- Ends the arm of a water station and sends the water straight down into a funnel on a parked robot's roof.
- Datum: the arm's axis at the arm's open end; y points into the arm.
- The arm is square steel tube, 25.4 outside and 21.4 inside. A 3.5 x 9.5 mm tapping screw comes up through its lower wall at y = 9.
- The water must fall at y = -16.
- A 12 x 9 mm hose arrives inside the arm and has to be held on this part.
- The funnel's rim passes 26 mm below the axis, and a sensor on the robot passes at y = -86.
- The valve is far upstream, so there is no standing pressure.
- Sun and rain; 100 a year.

Plug, elbow, nozzle and hose barb can be one piece if it is printed, and at 100 a year sintered PA12 needs no tool.

The plug is 21 mm square and 18 long, 0.2 mm loose on each side in the tube. Outside, a 25.4 mm block carries on the arm's shape. The barb is 9.4 mm, a light stretch for the 9 mm hose, and its bore is 5.8. On a smooth stub only the friction of that 0.4 mm stretch would keep the hose on while water runs, so the barb ends in a ridge 10.4 mm across. It is steep toward the plug and slopes to 8.8 mm at the tip, so that the hose starts freely; the hose over it still clears the arm's upper wall by 1 mm.

Water bore and screw compete for the same space, so I set bore and barb 3 mm above the axis. The 2.8 mm pilot hole then ends 2.7 mm below the water bore.

At the outlet the bore opens to 10 mm. That is three times the area, so the water falls at a third of its speed and splashes less. The nozzle ends 16 mm below the axis and leaves 10 mm over the funnel. The block's tip, at y = -29, stays 57 mm from the passing sensor.

CAD program (build123d, mm):

```python
"""Fill head. Plugs the arm and turns the water down into the filler.

The origin is on the arm's axis where the water falls, 16 outside the arm's open end; y points into the arm.
"""

from build123d import *

TUBE = 25.4
TUBE_WALL = 2
ARM_END = 138
FILL_Y = 122
BARB_D, BARB_BORE, BARB_L = 9.4, 5.8, 16  # for the 12 x 9 hose
RIDGE_D, RIDGE_L, TIP_D = 10.4, 4, 8.8  # keeps the hose on; the tip enters it freely


def outline(corners):
    """Sketch of a polygon; a third number rounds that corner."""
    points = [c[:2] for c in corners]
    clockwise = sum(a[0] * b[1] - a[1] * b[0] for a, b in zip(points, points[1:] + points[:1])) < 0
    with BuildSketch() as sketch:
        Polygon(*(points[::-1] if clockwise else points), align=None)
        for x, y, radius in (c for c in corners if len(c) == 3):
            fillet(sketch.vertices().sort_by_distance((x, y, 0))[0], radius)
    return sketch.sketch


def oblong(width, height, radius=0, at=(0, 0)):
    """Sketch of a rectangle with round corners."""
    with BuildSketch() as sketch:
        with Locations(at):
            RectangleRounded(width, height, radius) if radius else Rectangle(width, height)
    return sketch.sketch


def discs(diameter, points=((0, 0),)):
    with BuildSketch() as sketch:
        with Locations(*points):
            Circle(diameter / 2)
    return sketch.sketch


def along_z(sketch, z0, z1, mode=Mode.ADD):
    """Extrudes an (x, y) sketch in the piece that is being built."""
    extrude(Plane.XY.offset(z0) * sketch, amount=z1 - z0, dir=(0, 0, 1), mode=mode)


def along_y(sketch, y0, y1, mode=Mode.ADD):
    """Extrudes an (x, z) sketch."""
    extrude(Plane.XZ.offset(-y0) * sketch, amount=y1 - y0, dir=(0, 1, 0), mode=mode)


def about_z(profile, mode=Mode.ADD):
    """Revolves (radius, z) corners."""
    revolve(Plane.XZ * outline(profile), Axis.Z, mode=mode)


CUT = Mode.SUBTRACT

neck, plug = ARM_END - FILL_Y, TUBE - 2 * TUBE_WALL - 0.4
with BuildPart() as head:
    along_y(oblong(TUBE, TUBE, 2), -13, neck)
    along_y(oblong(plug, plug, 2), neck, neck + 18)
    about_z([(0, -16), (8, -16), (10, -TUBE / 2), (0, -TUBE / 2)])
    root, tip = neck + 18, neck + 18 + BARB_L
    barb = outline([(0, root), (BARB_D / 2, root), (BARB_D / 2, tip - RIDGE_L), (RIDGE_D / 2, tip - RIDGE_L), (TIP_D / 2, tip), (0, tip)])
    revolve(Plane.XY.offset(3) * barb, Axis((0, 0, 3), (0, 1, 0)))
    along_y(discs(BARB_BORE, [(0, 3)]), -4, neck + 18 + BARB_L, CUT)
    along_z(discs(10), -16, 9, CUT)
    along_z(discs(2.8, [(0, neck + 9)]), -TUBE, -2.6, CUT)

result = head.part
```
